- Handle cover for a toenail nipper, two per tool, and housing for a fold-away return spring.
- Datum: the mouth, on the flat inner face of the steel tang.
- Tang: 40 mm long, 6.5 mm wide, 5.2 mm high, with a back of 3.6 mm radius. Three barbs at 8, 11.5 and 15 mm stand 0.1 mm proud of the inner face; behind them that face lies 0.5 mm lower.
- Spring: 1.2 mm wire, 6.8 mm over its legs, 11.6 mm over its outward stubs, 41 mm long. It hinges 21.2 mm from the mouth and 3.8 mm inside the datum face. Raised, its legs lie parallel to the tang and must be stopped there; folded, it has swung back 150°. It must stay in both positions.
- Hand load: up to 200 N, 37 mm from the mouth.
- Room: 16 mm thick, 69 mm long.
- Wiped with alcohol, rinsed, must drain.
- 400,000 a year.

Polypropylene stands alcohol while a press fit keeps it stressed, and at this volume it is injection moulded. Slides form the socket and the hinge holes.

The socket is 0.15 mm under the tang and 17.5 mm long. The hand's load falls close to the tang's end, so a rib 3 mm wide runs on behind the socket and cradles the tang's back. A post 3.4 mm wide at 40 mm stops the tang and lets water past.

One long channel takes the hinge end of the folded spring and cores out the thick body, leaving a 3.5 mm back wall. At 150° the spring's legs and nose stand up to 3.7 mm proud of the belly, on the side that faces the other handle. Its cheeks are 6.8 mm apart at the hinge. Grooves lead the stubs into 1.3 mm holes. Ahead of the hinge the floor forms a rounded crest, which stops the raised legs and lets them roll as they bend. Nubs 0.25 mm high hold the spring in each position.

The body is 15.6 mm thick, with a shallow dish for the thumb.

CAD program (CadQuery, mm):

```python
"""Grip."""

import cadquery as cq
from math import cos, radians, sin, sqrt, tan

THICK = 6.5
SHANK_WIDTH = 5.2
SHANK_R = 3.6
TANG_LENGTH = 40
GRIP_ROWS = [  # x, half thickness, z of the belly, of the parting line and of the back
    (0.8, 5.4, -2.3, 2.4, 8),
    (4, 5.7, -2.4, 2.6, 8.6),
    (8, 6.2, -2.6, 2.8, 9.5),
    (12, 6.7, -3.6, 3, 10.3),
    (16, 7.2, -5.8, 3.1, 11),
    (20, 7.5, -8.1, 3.1, 11.6),
    (24, 7.7, -8.4, 3, 12.1),
    (28, 7.8, -7.5, 2.8, 12.5),
    (32, 7.8, -8.1, 2.5, 12.7),
    (36, 7.8, -9.1, 2.1, 12.8),
    (40, 7.8, -10.1, 1.6, 12.7),
    (44, 7.8, -11.1, 1, 12.4),
    (48, 7.8, -12.1, 0.3, 11.9),
    (52, 7.8, -13.1, -0.4, 11.2),
    (56, 7.8, -14.1, -1.2, 10.2),
    (60, 7.7, -14.8, -2, 8.9),
    (64, 7.1, -14.2, -2.8, 7.3),
    (67, 5.5, -11.7, -3.3, 4.9),
    (68.4, 3.3, -8.2, -3.6, 1.4),
    (68.8, 1, -5, -3.7, -2.2),
]
GRIP_FULLNESS, GRIP_DRAFT = 2.8, 2  # a fullness of 2 is an ellipse
MOUTH_TILT = 5
THUMB_AT, THUMB_R, THUMB_SLOPE = (12, 9.4), 40, 10.5  # the floor of the thumb's dish on the back
GRIP_FIT = 0.15  # the socket is this much under the tang
HINGE_X, HINGE_Z = 21.2, -3.8
HINGE_D = 1.7
STUB_BORE, STUB_BORE_TO = 1.3, 6  # the holes step down to the wire
GROOVE_WIDTH, GROOVE_DEPTH = 3, 0.7  # leads a stub to its hole, and clears the wire's elbow
NUB, NUB_R, NUB_FROM_HINGE, NUB_ANGLE = 0.25, 1, 4, 12.5  # the legs click past one nub when raised and one when folded
CHANNEL_WIDTH, CHANNEL_DRAFT = 6.8, 1  # the width at the hinge
CHANNEL_END = 64  # runs on far enough to core out the butt
BACK_WALL, FLOOR_R = 3.5, 1
RAMP = [(3, -3), (9, -2.4)]  # the channel's shallow start; late in the stroke the legs land on the belly ahead of it, which shares their bend
FULCRUM_X, FULCRUM_R = 14.5, 24  # the raised spring's legs roll on a crest that starts at the socket's end
SOCKET_LENGTH, SOCKET_LEAD = 17.5, 20  # the lead-in is in degrees
CRADLE_WIDTH, CRADLE_WIDER = 3, 0.3  # the second is its radius over the tang's
RIBS = [  # from x, to x, width, z of the crest
    (SOCKET_LENGTH, TANG_LENGTH + 1, CRADLE_WIDTH, SHANK_WIDTH - 1),  # cradles the tang's back
    (TANG_LENGTH, TANG_LENGTH + 2, CRADLE_WIDTH + 0.4, 2),  # stops the tang, and lets rinse water past
    (51.5, 53.5, 2 * CHANNEL_WIDTH, -8.5),  # ties the walls and stops the folded spring
]
WIRE = 1.2
FOLDED = 150


def grip_section(x, half, belly, parting, back):
    """Two full arches that meet at the parting line, each leaning in by the draft."""
    lean, power = tan(radians(GRIP_DRAFT)), 2 / GRIP_FULLNESS
    tilt = radians(MOUTH_TILT * max(0, min(1, 1.5 - x / 4)))  # fades out behind the mouth
    section = cq.Workplane(cq.Plane(origin=(x, 0, 0), xDir=(0, 1, 0), normal=(cos(tilt), 0, -sin(tilt))))
    turns = [radians(a) for a in (0, 12, 35, 62)]
    for rise in (back - parting, belly - parting):
        side = [
            ((half - lean * abs(rise) * sin(t) ** power) * cos(t) ** power, parting + rise * sin(t) ** power)
            for t in turns
        ]
        way = 1 if rise > 0 else -1
        section = section.spline(
            [*side, (0, parting + rise), *[(-y, z) for y, z in side[::-1]]],
            tangents=[(-lean, way), (-lean, -way)],
        )
    return section.wire().val()


def grip_body():
    rim, half, belly, parting, back = GRIP_ROWS[0]
    insets = [(rim * (1 - sin(radians(a))), rim * (1 - cos(radians(a)))) for a in (90, 45, 0)]
    body = cq.Solid.makeLoft([grip_section(*row) for row in GRIP_ROWS])
    mouth = cq.Solid.makeLoft(
        [grip_section(x, half - inset, belly + inset, parting, back - inset) for x, inset in insets]
    )
    slope = radians(THUMB_SLOPE)
    thumb = cq.Workplane(
        "YZ", origin=(THUMB_AT[0] - THUMB_R * sin(slope), 0, THUMB_AT[1] + THUMB_R * cos(slope))
    ).sphere(THUMB_R)
    return cq.Workplane(obj=body).union(cq.Workplane(obj=mouth)).cut(thumb)


def grip_channel():
    """The room for the spring: shallow under the socket, deep and ribbed behind it."""
    low, high, slope = -20, 12, tan(radians(CHANNEL_DRAFT))
    floor = [(x, back - BACK_WALL) for x, *_, back in GRIP_ROWS if SOCKET_LENGTH - 4 < x < CHANNEL_END + 3]
    width = CHANNEL_WIDTH + 2 * (HINGE_Z - low) * slope
    fulcrum = (FULCRUM_X, HINGE_Z + WIRE / 2)

    side = cq.Workplane("XZ", origin=(0, width, 0))
    deep = (
        side.spline(floor)
        .lineTo(floor[-1][0], low)
        .lineTo(floor[0][0], low)
        .close()
        .extrude(2 * width)
    )
    front = (
        cq.Workplane("XZ", origin=(0, width, 0))
        .polyline([(0, high), (0, low), (SOCKET_LENGTH + low * slope, low), (SOCKET_LENGTH + high * slope, high)])
        .close()
        .extrude(2 * width)
    )
    shallow = (
        cq.Workplane("XZ", origin=(0, width, 0))
        .polyline([(0, low), (HINGE_X, low), (HINGE_X, fulcrum[1]), fulcrum, *RAMP[::-1]])
        .close()
        .extrude(2 * width)
        .edges(cq.selectors.NearestToPointSelector((fulcrum[0], 0, fulcrum[1])))
        .fillet(FULCRUM_R)
    )
    channel = (
        cq.Workplane("XY", origin=(0, 0, low))
        .slot2D(2 * CHANNEL_END, width)
        .extrude(high - low, taper=CHANNEL_DRAFT)
        .intersect(deep.cut(front).union(shallow))
    )
    channel = (
        channel.faces("%EXTRUSION")
        .edges()
        .filter(lambda e: e.Center().x > SOCKET_LENGTH + 1)
        .fillet(FLOOR_R)
    )

    for start, end, across, crest in RIBS:
        flare = 2 * (high - crest) * slope
        rib = (
            cq.Workplane("XY", origin=((start + end) / 2, 0, crest))
            .rect(end - start, across)
            .workplane(offset=high - crest)
            .rect(end - start + flare, across + flare)
            .loft()
        )
        channel = channel.cut(rib)

    cradle_length = TANG_LENGTH - SOCKET_LENGTH - 0.2
    cradle = (
        cq.Workplane("YZ", origin=(SOCKET_LENGTH + 0.1, 0, SHANK_WIDTH - SHANK_R - CRADLE_WIDER))
        .circle(SHANK_R + CRADLE_WIDER)
        .extrude(cradle_length)
        .intersect(
            cq.Workplane("YZ", origin=(SOCKET_LENGTH + 0.1, 0, 0))
            .rect(CHANNEL_WIDTH - 2, 2 * high)
            .extrude(cradle_length)
        )
    )
    channel = channel.union(cradle)

    draft = radians(CHANNEL_DRAFT)
    for way in (1, -1):
        cheek = cq.Plane(
            origin=(HINGE_X, way * CHANNEL_WIDTH / 2, HINGE_Z),
            xDir=(1, 0, 0),
            normal=(0, way * cos(draft), sin(draft)),
        )  # z into the wall; way * y toward the belly
        groove_width = GROOVE_WIDTH + 2 * GROOVE_DEPTH
        groove = (
            cq.Workplane(cheek)
            .workplane(offset=-GROOVE_DEPTH)
            .center(0, way * THICK)
            .slot2D(2 * THICK + groove_width, groove_width, 90)
            .extrude(2 * GROOVE_DEPTH, taper=45)
        )
        nubs = (
            cq.Workplane(cheek)
            .workplane(offset=NUB_R - NUB)
            .pushPoints(
                [
                    (-NUB_FROM_HINGE * cos(radians(a)), way * NUB_FROM_HINGE * sin(radians(a)))
                    for a in (NUB_ANGLE, FOLDED - NUB_ANGLE)
                ]
            )
            .sphere(NUB_R)
        )
        channel = channel.union(groove).cut(nubs)
    return channel


def socket_section(x, wider=0):
    half, r = (THICK - GRIP_FIT) / 2 + wider, SHANK_R - GRIP_FIT / 2 + wider
    centre, foot = SHANK_WIDTH - SHANK_R, GRIP_FIT / 2 - wider
    shoulder = centre + sqrt(r**2 - half**2)
    return (
        cq.Workplane("YZ", origin=(x, 0, 0))
        .moveTo(-half, foot)
        .lineTo(half, foot)
        .lineTo(half, shoulder)
        .threePointArc((0, centre + r), (-half, shoulder))
        .close()
    )


def grip_socket():
    """A D like the tang's, with a lead-in at the mouth."""
    lead = cq.Solid.makeLoft(
        [socket_section(-1, 2 * tan(radians(SOCKET_LEAD))).val(), socket_section(1).val()]
    )
    return socket_section(1).extrude(SOCKET_LENGTH).union(cq.Workplane(obj=lead))


def hinge_hole():
    hole = cq.Workplane("XZ")
    for d, start in ((STUB_BORE, 0), (HINGE_D, STUB_BORE_TO)):
        hole = hole.union(
            cq.Workplane("XZ", origin=(HINGE_X, -start, HINGE_Z)).circle(d / 2).extrude(CHANNEL_WIDTH)
        )
    return hole


body, channel, socket, hole = grip_body(), grip_channel(), grip_socket(), hinge_hole()
result = body.cut(channel).cut(socket).cut(hole).cut(hole.mirror("XZ"))
```
